Please design the housing between a robot's forearm and its tilting hand. Zero is where the two axes cross; x runs back along the forearm, y along the tilt axis.

At x = 235 mm it bolts to the roll reducer's carrier: 152 mm across, twelve M10 threads on 132 mm, in threes 16° apart, centred above, below and to each side. At y = 50 mm it carries the tilt reducer: 136 mm across, twelve M10 screws arriving on 112 mm, in fours 19° apart, one four centred straight ahead and the others 120° to each side of it. From each carrier a 6 mm dowel stands out 10 mm, on the circle of its screws: the roll reducer's at y = 46.7 mm, 46.7 mm below the forearm axis, and the tilt reducer's at x = −28 mm, 48.5 mm above it. A 70 mm shaft cartridge with a 98 mm flange enters from the back, and two 66 mm mitre gears mesh inside. At y = −55 mm a 62 × 8 mm seal is fitted, round a 45 mm cartridge that turns with the hand. A 24 × 50 mm zero mark for the roll lies on a flat at y = −102 mm, with M5 screws at x = 230 and 246 mm; the tilt's zero is set by a gauge plate in an 8 mm notch on the neck. The gears' grease has an M10 × 1 plug.

The hand swings ±125°. From x = 75 to 180 mm it leaves 48 mm above and below the forearm axis. Round the tilt axis it leaves 62 mm, widening to 78 mm beyond y = 37 mm. The load is 120 kg, 456 mm ahead of zero. Dust and splashes; 300 a year.

Gears inside, bolt faces on two axes and little room outside call for a cored casting, here in ductile iron.

The neck is 92 mm across, 2 mm inside what the hand leaves, with a 74 mm core and so a 9 mm wall. Near the collar the payload gives 120 × 9.81 × 0.63 = 742 N m, and on 44 cm³ that is 17 MPa.

The collar is 164 mm across and centres the roll reducer's hub. Its screws come from the front, through 43 mm of iron, and their heads stand clear of the neck. That bolt face is turned, and the three ends are milled.

Round the tilt axis the head is 116 mm wide, and only near the reducer does it swell to 146 mm, to take the 136 mm hub within a lip 4 mm high. Each carrier's dowel enters a short radial slot, so the hub's seat alone centres it and the dowel only sets the angle.

CAD program (build123d, mm):

```python
"""Wrist body."""

import math
from functools import cache
from typing import NamedTuple
from build123d import *

STOCK = 3  # machining allowance of the castings
LEAD = 0.5  # lead-in chamfer of turned pieces and seats
PLAY = 0.04  # off the diameter of a shaft or spigot that slips in
DOWEL_FLOAT = 0.3  # a carrier's dowel may lie so far off its radius in the slot that takes it
PITCH = {4: 0.7, 5: 0.8, 6: 1, 8: 1.25, 10: 1.5, 12: 1.75, 16: 2, 20: 2.5, 36: 3}
TAP_DRILL = {4: 3.3, 5: 4.2, 6: 5, 8: 6.8, 10: 8.5, 12: 10.2, 16: 14, 20: 17.5}
CLEAR = {4: 4.5, 5: 5.5, 6: 6.6, 8: 9, 10: 11, 12: 13.5, 16: 17.5, 20: 22}
PLUG = (10, 1, 8)  # DIN 906 taper plug: thread, pitch, length
NOTCH = 8  # width of the zero notches


def on_x(x, y=0, z=0, way=1):
    return Plane((x, y, z), x_dir=(0, 1, 0), z_dir=(way, 0, 0))


def on_y(y, x=0, z=0, way=1):
    return Plane((x, y, z), x_dir=(1, 0, 0), z_dir=(0, way, 0))


def on_z(z, x=0, y=0, way=1):
    return Plane((x, y, z), x_dir=(1, 0, 0), z_dir=(0, 0, way))


def polar(r, angle):
    return r * math.cos(math.radians(angle)), r * math.sin(math.radians(angle))


def ring(circle, count, start=None):
    """A bolt circle, straddling the axes unless a start is given."""
    return [polar(circle / 2, (180 / count if start is None else start) + 360 * k / count) for k in range(count)]


def tangents(circles):
    """The straight runs of a belt laid anticlockwise round circles (u, v, r); a negative radius is a hollow."""
    runs = []
    for (u0, v0, r0), (u1, v1, r1) in zip(circles, [*circles[1:], circles[0]]):
        way = math.atan2(v1 - v0, u1 - u0) + math.asin((r0 - r1) / math.hypot(u1 - u0, v1 - v0))
        s, c = math.sin(way), math.cos(way)
        runs.append(((u0 + r0 * s, v0 - r0 * c), (u1 + r1 * s, v1 - r1 * c), (c, s)))
    return runs


def belt(plane, circles):
    runs = tangents(circles)
    with BuildSketch(plane) as sketch:
        with BuildLine():
            for (start, end, way), (after, _, _) in zip(runs, [*runs[1:], runs[0]]):
                Line(start, end)
                if math.dist(end, after) > 1e-6:
                    TangentArc(end, after, tangent=way)
        make_face()
    return sketch.sketch


def oblong(u0, u1, v0, v1, r):
    return [(u0 + r, v0 + r, r), (u1 - r, v0 + r, r), (u1 - r, v1 - r, r), (u0 + r, v1 - r, r)]


def grown(circles, by):
    return [(u, v, r + by) for u, v, r in circles]


def slab(plane, circles, height, edge=0, mode=Mode.ADD):
    """A belt outline extruded along the plane's normal, its two rims rounded by edge."""
    with BuildPart() as part:
        extrude(belt(plane, circles), height, dir=plane.z_dir)
        if edge:
            fillet([e for e in part.edges() if abs((e @ 1 - e @ 0).dot(plane.z_dir)) < 1e-3], edge)
    add(part.part, mode=mode)


def spin(plane, profile, mode=Mode.ADD):
    """A profile of (radius, height) revolved about the plane's normal."""
    profile = [p for p, before in zip(profile, [profile[-1], *profile]) if math.dist(p, before) > 1e-6]
    with BuildSketch(Plane(plane.origin, x_dir=plane.x_dir, z_dir=-plane.y_dir)) as section:
        Polygon(*profile, align=None)
    revolve(section.sketch, Axis(plane.origin, plane.z_dir), mode=mode)


def rod(plane, d, z0, z1, bore=0, mode=Mode.ADD):
    spin(plane, [(bore / 2, z0), (d / 2, z0), (d / 2, z1), (bore / 2, z1)], mode)


class Holes(NamedTuple):
    """Drilled holes. The plane is their mouth, with its normal out of the metal."""
    plane: Plane
    points: list
    d: float
    depth: float
    thread: float = 0  # length of the thread, of which d is the size
    ream: bool = False
    sink: float = 0  # diameter of a 90 degree countersink
    over: float = 1  # how far the metal may stand above the mouth
    fine: float = 0  # the pitch, where it is not the coarse one

    @property
    def pitch(self):
        return self.fine or PITCH[self.d]

    @property
    def core(self):
        return self.d - self.fine if self.fine else TAP_DRILL[self.d]

    def cut(self):
        r, core = self.d / 2, (self.core if 0 < self.thread < self.depth else self.d) / 2
        mouth = [(self.sink / 2, self.over), (self.sink / 2, 0), (r, r - self.sink / 2)] if self.sink else [(r, self.over)]
        step = [(r, -self.thread), (core, -self.thread)] if core < r else []
        with BuildPart() as hole:
            spin(Plane.XY, [(0, self.over), *mouth, *step, (core, -self.depth), (0, -self.depth)])
        with Locations(*self.places()):
            add(hole.part, mode=Mode.SUBTRACT)

    def chamfered(self):
        return self._replace(sink=self.d + 2 * LEAD)

    def places(self, lift=0):
        return [self.plane.location * Pos(u, v, lift) for u, v in self.points]

    def threads(self):
        return [{"male": False, "d": self.d, "pitch": self.pitch, "from": list(a.position), "to": list(b.position)}
                for a, b in zip(self.places(), self.places(-self.thread))]


def tapped(plane, points, size, length, over=1):
    return Holes(plane, points, size, length + 3 * PITCH[size], length, over=over)


def grease_ports(plane, points, wall, over=1):
    return Holes(plane, points, PLUG[0], wall, wall, over=over, fine=PLUG[1])


def clear(plane, points, size, depth, over=1):
    return Holes(plane, points, CLEAR[size], depth, over=over)


class Seat(NamedTuple):
    """Milled round seats, or with no depth a round face. The plane is the mouth, with its normal out of the metal."""
    plane: Plane
    d: float
    depth: float = 0
    fit: bool = False  # H7, with a lead-in
    island: float = 0
    points: list = [(0, 0)]
    over: float = STOCK + 1
    ramp: float = 0  # a longer lead-in, for an O-ring

    @property
    def mouth(self):
        return self.d / 2 + (self.ramp * math.tan(math.radians(30)) or LEAD)

    def tool(self):
        r, inner = self.d / 2, self.island / 2
        mouth = [(r, -(self.ramp or LEAD)), (self.mouth, 0), (self.mouth, self.over)] if self.fit else [(r, self.over)]
        with BuildPart() as seat:
            spin(Plane.XY, [(inner, -self.depth), (r, -self.depth), *mouth, (inner, self.over)])
        return seat.part

    def cut(self):
        tool = self.tool()
        with Locations(*[self.plane.location * Pos(u, v) for u, v in self.points]):
            add(tool, mode=Mode.SUBTRACT)


class Flat(NamedTuple):
    """A milled face within a belt outline."""
    plane: Plane
    outline: list
    over: float = STOCK + 1

    def cut(self):
        slab(self.plane, self.outline, self.over, mode=Mode.SUBTRACT)


class Slot(NamedTuple):
    """A narrow milled pocket within a belt outline. The plane is its mouth, with its normal out of the metal."""
    plane: Plane
    outline: list
    depth: float
    over: float = 1

    def cut(self):
        slab(self.plane.offset(-self.depth), self.outline, self.depth + self.over, mode=Mode.SUBTRACT)


def notch(plane, angle, r0, r1, depth=6, over=1):
    """A zero notch along a radius. With the axis at zero, a gauge plate goes into the notches of both links."""
    return Slot(plane, [(*polar(r, angle), NOTCH / 2) for r in (r0 + NOTCH / 2, r1)], depth, over)


class ORing(NamedTuple):
    """Its groove is three quarters of the cord deep (2.5 for a 3 mm cord on a pilot) and 1.4 cords wide."""
    bore: float
    cord: float
    stretch: float = 0  # by which it is smaller as bought

    @property
    def name(self):
        return f"O-ring {math.floor(self.bore * (1 - self.stretch))} x {self.cord:g}"

    @property
    def in_face(self):
        return Pos(0, 0, -0.375 * self.cord)

    def groove(self, pilot, z):
        return self.bore, pilot, z - 0.7 * self.cord, z + 0.7 * self.cord

    def cut(self):
        """Its groove in a face at z = 0."""
        rod(Plane.XY, self.bore + 2.8 * self.cord, -0.75 * self.cord, 0, self.bore, Mode.SUBTRACT)


def machine(*features):
    for feature in features:
        feature.cut()


def machined(casting, *features):
    with BuildPart() as part:
        add(casting)
        machine(*features)
    return part.part


class Reducer(NamedTuple):
    """A two-stage cycloidal reducer with its main bearings. The output face is z = 0, and the body lies below it."""
    kind: str
    flange: float
    pilot: float
    hub: float
    length: float
    nose: float  # from the output face to the case, to the flange's front and to its back
    front: float
    back: float
    case: tuple  # bolt circle, count, screw
    out: tuple
    ratio: float
    torque: float  # rated; it bears 2.5 times that when starting
    kg: float
    face_ring: ORing  # in the output face
    bore: float = 0
    sleeve: float = 0  # diameter of the input gear
    tapped: bool = False  # the case has threads, and is bolted from the rear
    well: float = 0  # the carrier is bolted through from the rear, in counterbores this deep
    groups: tuple = ()  # the output screws stand in groups: how many, the pitch within each, and where the first lies
    ways: float = 0  # circle of three grease ways through the carrier
    inner: tuple = ()  # a second circle of output screws, and their count

    @property
    def name(self):
        return f"{self.kind}, {self.ratio:g}:1, {self.torque} N m"

    @property
    def case_points(self):
        return ring(*self.case[:2])

    @property
    def out_points(self):
        if not self.groups:
            return ring(*self.out[:2]) + (ring(*self.inner) if self.inner else [])
        count, pitch, first = self.groups
        size = self.out[1] // count
        return [at for k in range(size) for at in ring(self.out[0], count, first + pitch * (k - (size - 1) / 2))]

    @property
    def dowel(self):
        """Between two of the output screws, or inside their circle where these stand close."""
        return [polar(self.out[0] / 2 - (30 if self.hub > 200 else 0), self.groups[2] + 180 / self.groups[0] if self.groups else 0)]

    @property
    def dowel_seat(self):
        """The same place, on the face that the carrier is bolted to."""
        return [(u, -v) for u, v in self.dowel]

    @property
    def dowel_d(self):
        return 12 if self.hub > 200 else 6

    def dowel_slot(self, face, at):
        """In the link: it runs along the radius, so that the pilot alone centres the carrier and the dowel only sets its angle."""
        (u, v), = at
        ends = [polar(math.hypot(u, v) + way * DOWEL_FLOAT, math.degrees(math.atan2(v, u))) for way in (-1, 1)]
        return Slot(face, [(*end, (self.dowel_d + PLAY) / 2) for end in ends], 16 if self.dowel_d > 6 else 11)


J4_GEAR = Reducer("hollow cycloidal reducer size 200", 200, 166, 152, 80, 25, 27, 50, (184, 16, 8), (132, 12, 10), 49, 712, 12, ORing(102, 2), 52, 72, tapped=True, groups=(4, 16, 0))
J5_GEAR = Reducer("through-bolt cycloidal reducer size 80", 189, 152, 136, 74, 8, 30, 50, (175, 16, 8), (112, 12, 10), 80, 784, 9.3, ORing(126, 2), 50, 48, well=28, groups=(3, 19, 60), ways=76)
J4_OUT = 235
BELL_R = 100
MARK, MARK_R, MARK_MEET = (24, 50, 8), BELL_R + 2, 273  # the two J4 zero marks lie at one radius, and their tips meet over the reducer
MARK_SCREWS = [(0, -17), (0, -1)]
COLLAR_R, COLLAR_FRONT, COLLAR_BACK, NECK_R = 82, 192, 258, 46
HUB_R, HUB_NEAR, BARREL_R = 58, -56, 73
J5_OUT, J5_LIP = 50, 4  # the J5 reducer stands on its carrier, and its case turns with the hand
CARTRIDGE_D, CARTRIDGE_FLANGE = 70, (98, 8)  # the J5 mitre shaft's bearing cartridge in the neck
WRIST_HEAD = [(HUB_R - 8, HUB_NEAR - 2), (HUB_R, HUB_NEAR + 6), (HUB_R, 22), (BARREL_R - 5, 29), (BARREL_R, 38), (BARREL_R, J5_OUT + J5_LIP + STOCK)]
J4_FACE, J5_FACE, WRIST_SIDE = on_x(J4_OUT), on_y(J5_OUT), on_y(HUB_NEAR + 1, way=-1)
POINTER_FLAT = Plane((MARK_MEET - 1 - MARK[1] / 2, -MARK_R, 0), x_dir=(0, 0, -1), z_dir=(0, -1, 0))
POINTER_BOSS, J5_ZERO_PAD = oblong(-15, 15, -26, 7, 5), on_y(NECK_R + 6, 110)
WRIST_REAR = {"collar face": Seat(on_x(COLLAR_BACK), 2 * COLLAR_R + 4),
              "carrier seat": Seat(on_x(COLLAR_BACK), J4_GEAR.hub, COLLAR_BACK - J4_OUT, True),
              "dowel slot": J4_GEAR.dowel_slot(J4_FACE, J4_GEAR.dowel_seat),
              "flange recess": Seat(J4_FACE, CARTRIDGE_FLANGE[0] + 2, CARTRIDGE_FLANGE[1] + 1),
              "cartridge seat": Seat(J4_FACE.offset(-CARTRIDGE_FLANGE[1] - 1), CARTRIDGE_D, 48, True)}
WRIST_BOLT_FACE = Seat(on_x(COLLAR_FRONT, way=-1), 2 * COLLAR_R + 4, island=101, over=8)
WRIST_FAR = {"lip face": Seat(J5_FACE.offset(J5_LIP), 2 * BARREL_R + 4),
             "carrier seat": Seat(J5_FACE.offset(J5_LIP), J5_GEAR.hub, J5_LIP, True),
             "dowel slot": J5_GEAR.dowel_slot(J5_FACE, J5_GEAR.dowel_seat),
             "zero": notch(J5_ZERO_PAD, 0, -12, 16, 4)}
WRIST_NEAR = {"seal face": Seat(WRIST_SIDE, 2 * HUB_R),
              "seal seat": Seat(WRIST_SIDE, 62, 8, True),
              "cartridge bore": Seat(WRIST_SIDE.offset(-8), 48, 8),
              "pointer flat": Flat(POINTER_FLAT, grown(POINTER_BOSS, 6))}
WRIST_HOLES = {"carrier": clear(J4_FACE, J4_GEAR.out_points, 10, J4_OUT - COLLAR_FRONT + 1),
               "cartridge": tapped(J4_FACE.offset(-CARTRIDGE_FLANGE[1] - 1), ring(84, 4), 5, 11),
               "J5 carrier": tapped(J5_FACE, J5_GEAR.out_points, 10, 17),
               "J5 grease": grease_ports(on_z(HUB_R, 0, -10), [(0, 0)], 14),
               "pointer": tapped(POINTER_FLAT, MARK_SCREWS, 5, 10)}


@cache
def wrist_casting():
    with BuildPart() as part:
        spin(on_y(0), [(0, WRIST_HEAD[0][1]), *WRIST_HEAD, (0, WRIST_HEAD[-1][1])])
        spin(on_x(0), [(0, 20), (NECK_R, 20), (NECK_R, 172), (NECK_R + 1, 182), (NECK_R + 5, COLLAR_FRONT - STOCK), (COLLAR_R - 3, COLLAR_FRONT - STOCK), (COLLAR_R, COLLAR_FRONT + 2), (COLLAR_R, COLLAR_BACK + STOCK), (0, COLLAR_BACK + STOCK)])
        slab(POINTER_FLAT.offset(STOCK), POINTER_BOSS, COLLAR_R - MARK_R - STOCK - 4)
        slab(J5_ZERO_PAD, oblong(-15, 15, -11, 11, 5), -12)
        spin(on_y(0), [(0, -60), (21, -60), (21, -40), (42, -40), (48, -34), (48, 16), (45, 26), (45, J5_OUT + STOCK), (J5_GEAR.hub / 2 - STOCK, J5_OUT + STOCK), (J5_GEAR.hub / 2 - STOCK, 90), (0, 90)], Mode.SUBTRACT)
        spin(on_x(0), [(0, 0), (37, 0), (37, 174), (32, 182), (32, J4_OUT + STOCK), (J4_GEAR.hub / 2 - STOCK, J4_OUT + STOCK), (J4_GEAR.hub / 2 - STOCK, 270), (0, 270)], Mode.SUBTRACT)
    return part.part


def copies(*items):
    """Names of copies; a piece's bare name stands for its first."""
    return [c for item in items for c in (item if isinstance(item, list) else [item if item.rpartition("-")[2].isdigit() or item[0] == "@" else f"{item}-1"])]


def first(*items):
    return {"put": copies(*items)}


result = machined(wrist_casting(), *WRIST_REAR.values(), WRIST_BOLT_FACE, *WRIST_FAR.values(), *WRIST_NEAR.values(), *WRIST_HOLES.values())
```
